In a robot's forearm this piece carries two pinion shafts that drive the wrist, 500 a year. Places are x back from the wrist's bend axis, y sideways from the forearm's centre, z up. The shafts lie at y 85, z 28 and y 88, z −28. Each has a 30 mm needle bearing at x 83 to 99, a 21 mm one at 142 to 154, and 28 mm thrust bearings that push on x 141 and 155 with up to 4.8 kN. Two 17 by 6 mm ball bearings end at x 155, at y 61.6, z ±31. A greased gear case with 52 mm bores at y 77.5, z ±29 bolts on at x 151; its M5 threads are at y 56, z ±55, and at y 36 and 99, z 0. The forearm's wall at x 81 has a 27 mm opening for each shaft, which a 30 by 1.5 mm O-ring seals against the frame. Rails at y 78 have M6 threads at x 106 and 128, z ±54, and 6 mm pins between; about 1 mm of packing there sets the gears' depth. Room: y 50 to 108.5, z ±48.5, with outer corners rounded to 20.5 mm, but ±60 over the rails; behind x 141, y 25 to 108.5, z ±63, with outer corners that fall from z ±63 at y 91 to z ±36.6 at y 108.5.

What matters is that both bearings of a shaft are in line. So the seats step down from the front, 30, 28.3 and 21 mm, and each shaft's are bored in one set-up. The frame is milled from a 6061-T6 block in three set-ups.

A 14 mm web between the thrust bearings takes the push both ways: 4,800 N on the ring between 21 and 28 mm is 18 MPa. The needle seats are bored 0.03 mm small, as light alloy needs for a firm press fit.

The nose is 93 mm high and keeps at least 3.5 mm of metal round the needle bearings. Its rounded corner is concentric with the lower shaft, which holds that wall even. Two 52 mm spigots at the back centre the gear case, and each takes in one tail bearing and one ball bearing.

Ears 11 mm thick reach over the rails. They end at y 77, which leaves 1 mm for the packing.

The part in FreeCAD (millimetres):

```python
"""Gear frame. Here x runs forward, with the wrist's bend axis at x 895, and y has the opposite sign to the brief's."""

import math
import FreeCAD as App
import Part
from FreeCAD import Vector

CLEARANCE = {5: 5.5, 6: 6.6}  # ISO 273 medium
COUNTERBORE = {5: 10, 6: 11}


def polar(r, angle, at=(0, 0)):
    return (at[0] + r * math.cos(math.radians(angle)), at[1] + r * math.sin(math.radians(angle)))


def rectangle(a0, a1, b0, b1, r=0):
    return [(a0, b0, r), (a1, b0, r), (a1, b1, r), (a0, b1, r)]


def both_sides(half):
    """An outline that is symmetric about its first axis."""
    return half + [(p[0], -p[1], *p[2:]) for p in half[::-1] if p[1]]


def spot(way, level, at=(0, 0)):
    return Vector(*{"x": (level, at[0], at[1]), "y": (at[0], level, at[1]), "z": (at[0], at[1], level)}[way[-1]])


def toward(way):
    return spot(way, -1 if way[0] == "-" else 1)


def holes(way, level, places, d, depth, lead=0):
    """Cutters for bores that open that way, with a chamfer at the mouth if there is a lead."""
    inward = toward(way) * -1
    cutters = []
    for at in places:
        mouth = spot(way, level, at)
        if lead:
            cutters.append(Part.makeCone(d / 2 + lead, d / 2, lead, mouth, inward))
        cutters.append(Part.makeCylinder(d / 2, depth - lead, mouth + inward * lead, inward))
    return cutters


def clear(way, level, places, m, depth, sunk=0):
    cutters = holes(way, level, places, CLEARANCE[m], depth)
    if sunk:
        cutters += holes(way, level, places, COUNTERBORE[m], sunk)
    return cutters


RAIL_Y = -78
FRAME_SCREWS, FRAME_DOWELS = [(x, z) for x in (767, 789) for z in (-54, 54)], [(778, z) for z in (-54, 54)]
PINION_Z = 28
PINIONS = [(-85, PINION_Z), (-88, -PINION_Z)]  # axis 5, axis 6
MOTOR_GEARS, SHAFT_GEARS = [(0.8, 17), (1, 26)], [(0.8, 42), (1, 27)]  # module, teeth
WRIST_MOTOR_Z = 31
WRIST_CENTRES = [a[0] * (a[1] + b[1]) / 2 for a, b in zip(MOTOR_GEARS, SHAFT_GEARS)]
WRIST_MESH = [s * math.degrees(math.asin((WRIST_MOTOR_Z - PINION_Z) / c)) for s, c in zip((1, -1), WRIST_CENTRES)]
WRIST_MOTORS = [polar(c, a, at) for c, a, at in zip(WRIST_CENTRES, WRIST_MESH, PINIONS)]
CASE_X = (670, 744)
FRAME_X = (740, 814)
FRAME_HEAD_X = 752
FRAME_NOSE_X = 797
FRAME_NEAR_Y, FRAME_FAR_Y, FRAME_NECK, FRAME_EARS, FRAME_CORNER = -106.5, -66, 46.5, 59.3, 18.5
FRAME_HEAD = both_sides([(-28, 61, 4), (-90, 61, 6), (-98, 50, 10), (FRAME_NEAR_Y, 36, 18)])  # also the outline of the gear case
FRAME_NOSE = both_sides([(FRAME_FAR_Y, FRAME_NECK, 3), (FRAME_NEAR_Y, FRAME_NECK, FRAME_CORNER)])
FRAME_SHIM = 1
EAR_Y = RAIL_Y + FRAME_SHIM
FRAME_WAIST = both_sides([(FRAME_FAR_Y, FRAME_EARS), (EAR_Y - 0.5, FRAME_EARS), (EAR_Y - 0.5, FRAME_NECK, 8.5), (FRAME_NEAR_Y, FRAME_NECK, FRAME_CORNER)])
EAR_SEATS = [rectangle(FRAME_HEAD_X, FRAME_NOSE_X + 8, *sorted((s * FRAME_NECK, s * (FRAME_EARS + 8))), 5) for s in (-1, 1)]
NEEDLE_BEARING, TAIL_NEEDLES, THRUST_BEARING = (22, 30, 16), (15, 21, 12), (15, 28, 9)  # bore, outside, width
NEEDLE_PRESS = 0.03  # the middle of R7, as light alloy needs
NEEDLES_X = 796
THRUST_X = (FRAME_X[0], 754)
SPIGOT = 52
SPIGOT_PLAY = 0.03
SPIGOTS = [(-77.5, s * 29) for s in (1, -1)]  # each takes in a pinion's tail bearing and a motor gear's outer bearing
GEAR_BEARING, GEAR_BEARING_PRESS = (6, 17, 6, 1.4), 0.015  # bore, outside, width, ball; the middle of N7
CASE_SCREWS, SUNK_CASE_SCREW = [(-56, -55), (-56, 55), (-36, 0)], (-99, 0)
FRAME_SEATS = dict(
    rings=holes("+x", FRAME_X[1], PINIONS, 33.8, 1.15),
    needles=holes("+x", FRAME_X[1] - 1.15, PINIONS, NEEDLE_BEARING[1] - NEEDLE_PRESS, FRAME_X[1] - 1.15 - NEEDLES_X, 0.3),
    thrust=holes("+x", NEEDLES_X, PINIONS, THRUST_BEARING[1] + 0.3, NEEDLES_X - THRUST_X[1]),
    tail=holes("+x", THRUST_X[1], PINIONS, TAIL_NEEDLES[1] - NEEDLE_PRESS, THRUST_X[1] - THRUST_X[0]))
GEAR_BEARING_SEATS = holes("-x", FRAME_X[0], WRIST_MOTORS, GEAR_BEARING[1] - GEAR_BEARING_PRESS, GEAR_BEARING[2], 0.3)
GEAR_BEARING_RELIEFS = holes("-x", FRAME_X[0] + GEAR_BEARING[2], WRIST_MOTORS, 14, 1.5)
FRAME_HOLES = dict(
    case=clear("+x", FRAME_HEAD_X, CASE_SCREWS, 5, FRAME_HEAD_X - CASE_X[1]),
    sunk=clear("+x", FRAME_X[1], [SUNK_CASE_SCREW], 5, FRAME_X[1] - CASE_X[1], sunk=FRAME_X[1] - FRAME_HEAD_X),
    ears=clear("+y", FRAME_FAR_Y, FRAME_SCREWS, 6, FRAME_FAR_Y - EAR_Y),
    dowels=holes("+y", FRAME_FAR_Y, FRAME_DOWELS, 6, FRAME_FAR_Y - EAR_Y))


def outline(points, axis="z", level=0):
    """A face across that axis from corners, some of them rounded."""
    flat, ends = [spot(axis, level, p) for p in points], []
    for k, p in enumerate(points):
        here, r = flat[k], p[2] if len(p) > 2 else 0
        if not r:
            ends.append((here,))
            continue
        back, on = (flat[k - 1] - here).normalize(), (flat[(k + 1) % len(flat)] - here).normalize()
        half = back.getAngle(on) / 2
        reach = r / math.tan(half)
        ends.append((here + back * reach, here + (back + on).normalize() * (r / math.sin(half) - r), here + on * reach))
    edges = []
    for k, end in enumerate(ends):
        if (end[0] - ends[k - 1][-1]).Length > 1e-6:
            edges.append(Part.makeLine(ends[k - 1][-1], end[0]))
        if len(end) == 3:
            edges.append(Part.Arc(*end).toShape())
    return Part.Face(Part.Wire(edges))


def slab(axis, points, start, end):
    return outline(points, axis, start).extrude(spot(axis, end - start))


def rod(axis, d, start, end, at=(0, 0)):
    return Part.makeCylinder(d / 2, abs(end - start), spot(axis, min(start, end), at), toward(axis))


frame = slab("x", FRAME_HEAD, CASE_X[1], FRAME_HEAD_X)
frame = frame.multiFuse([slab("x", FRAME_WAIST, FRAME_HEAD_X, FRAME_NOSE_X), slab("x", FRAME_NOSE, FRAME_NOSE_X, FRAME_X[1])]).removeSplitter()
frame = frame.cut([slab("y", seat, FRAME_NEAR_Y, EAR_Y) for seat in EAR_SEATS]).removeSplitter()
frame = frame.multiFuse([rod("x", SPIGOT - SPIGOT_PLAY, FRAME_X[0], CASE_X[1], at) for at in SPIGOTS]).removeSplitter()
for bores in (*FRAME_SEATS.values(), GEAR_BEARING_SEATS, GEAR_BEARING_RELIEFS, *FRAME_HOLES.values()):
    frame = frame.cut(bores)

result = frame.removeSplitter()
Part.show(result)
```
